The 3 mm lid of an oil tank has a cleaning opening of 260 × 160 mm with 12 mm corners. This frame surrounds the opening and gives a removable 4 mm cover something firm to close on. Between them lies a rubber gasket, 8.5 mm wide from the opening's edge, which is held at 1.6 mm by washers 12 mm across under the cover. Oil splashes the inside and rain the outside, so no screw hole may lead into the tank. A field of 330 × 230 mm centred on the opening is free. Forty a year.

The lid is too thin to hold a thread, so the frame supplies it. In 8 mm S235, an M6 × 12 screw passes the 4 mm cover and 1.6 mm washer and still gets 6.4 mm of thread. The holes go right through for easy tapping, and the lid closes them from below once the frame is welded on.

The screws stand 15 mm outside the opening, so the 12 mm washers clear the gasket by 0.5 mm. Ten of them, 95 to 97 mm apart, press the gasket evenly under a thin cover. The frame is 26 mm wide, 312 × 212 mm overall, which leaves 11 mm outside each screw's centre.

It is laser-cut in one piece, so the sealing face has no joints, and that face is masked when the tank is painted.

The part in FreeCAD (millimetres):

```python
"""Hatch ring."""

import FreeCAD as App
import Part
from FreeCAD import Vector

HATCH = (260, 160)
HATCH_R = 12
HATCH_LAND = 26
HATCH_BOLT_LAND = 15
HATCH_BOLT_X, HATCH_BOLT_Y = (side / 2 + HATCH_BOLT_LAND for side in HATCH)
HATCH_BOLTS = [(x, y) for x in (-HATCH_BOLT_X, -48, 48, HATCH_BOLT_X) for y in (-HATCH_BOLT_Y, HATCH_BOLT_Y)] + [(-HATCH_BOLT_X, 0), (HATCH_BOLT_X, 0)]
RING_T = 8


def plate(w, h, t, radius, holes=()):
    """A rectangular plate on z = 0 with round corners; holes are (x, y, diameter)."""
    part = Part.makeBox(w, h, t, Vector(-w / 2, -h / 2, 0))
    if radius:
        corners = [e for e in part.Edges if e.BoundBox.ZLength > t / 2]
        part = part.makeFillet(radius, corners)
    if holes:
        part = part.cut([Part.makeCylinder(d / 2, t, Vector(x, y, 0)) for x, y, d in holes])
    return part


t = RING_T
land = HATCH_LAND
holes = [(x, y, 6) for x, y in HATCH_BOLTS]

ring = plate(HATCH[0] + 2 * land, HATCH[1] + 2 * land, t, HATCH_R + 2, holes)
opening = plate(*HATCH, t, HATCH_R)

result = ring.cut(opening)
Part.show(result)
```
